- Two of these rods, 80 mm apart, guide each sprung wheel carrier of a mobile robot up and down.
- Datum: upper face of the floor plate, on which the rod stands. An M5 screw comes up through it and reaches 11.2 mm into the rod.
- At 110 mm the rod ends under the head of a cap. An M5 screw comes down through it and reaches 7.2 mm in. The cap's 10 mm bore is glued over the rod from 83.5 mm up.
- Two dry PTFE-lined bushes, 10 mm bore and 12 mm long, slide on it. At rest their outer faces are at 14.5 and 71.5 mm; they travel 14.5 mm down and 12 mm up.
- Side load: up to 150 N at a bush.
- No lubrication; dry indoor floors, some dust.
- Yearly need: 80.

Dry bushes last only on a hard, smooth surface, so I start from hardened shafting and grind it over its full length. At 9.96 mm it has 0.04 mm of play in the bushes, and it enters the glued cap as well.

The rod is cut and faced to 110 mm. Both ends are drilled 4.2 mm and tapped M5, 14 mm deep, with the drill running 4 mm further. The shafting's softer core takes the tap. Equal ends mean that it fits either way up.

As a check, I put the whole 150 N at mid-span: 150 × 110 / 4 = 4.1 N m, over 97 mm³, gives 43 MPa. The rod bends by about 0.04 mm, about as much as its play in the bushes.

A 0.5 mm chamfer at each end keeps the edge from scraping the bushes' lining when the rod is pushed through. Oil protects the bare steel in store, and is wiped off before the rod is fitted.

CAD program (OpenSCAD, mm):

```openscad
// Guide rod.

$fn = 96;

WALL_H = 134;
RAIL = 20;
LEG_L = WALL_H - RAIL;
END_THREAD = 14;
LEAD_IN = 0.5;
RUN_OUT = 4;
ROD_D = 10;
ROD_PLAY = 0.04;
SEAT_T = 4;
ROD_L = LEG_L - SEAT_T;
eps = 0.01;

// A hole from the origin down along -z.
module drill(d, depth) {
    translate([0, 0, -depth])
        cylinder(d = d, h = depth + eps);
}

module end_hole() {
    drill(5, END_THREAD);
    drill(4.2, END_THREAD + RUN_OUT);
}

module rod() {
    r = (ROD_D - ROD_PLAY) / 2;

    difference() {
        rotate_extrude()
            polygon([
                [0, 0],
                [r - LEAD_IN, 0],
                [r, LEAD_IN],
                [r, ROD_L - LEAD_IN],
                [r - LEAD_IN, ROD_L],
                [0, ROD_L]
            ]);
        translate([0, 0, ROD_L]) end_hole();
        rotate([180, 0, 0]) end_hole();
    }
}

rod();
```
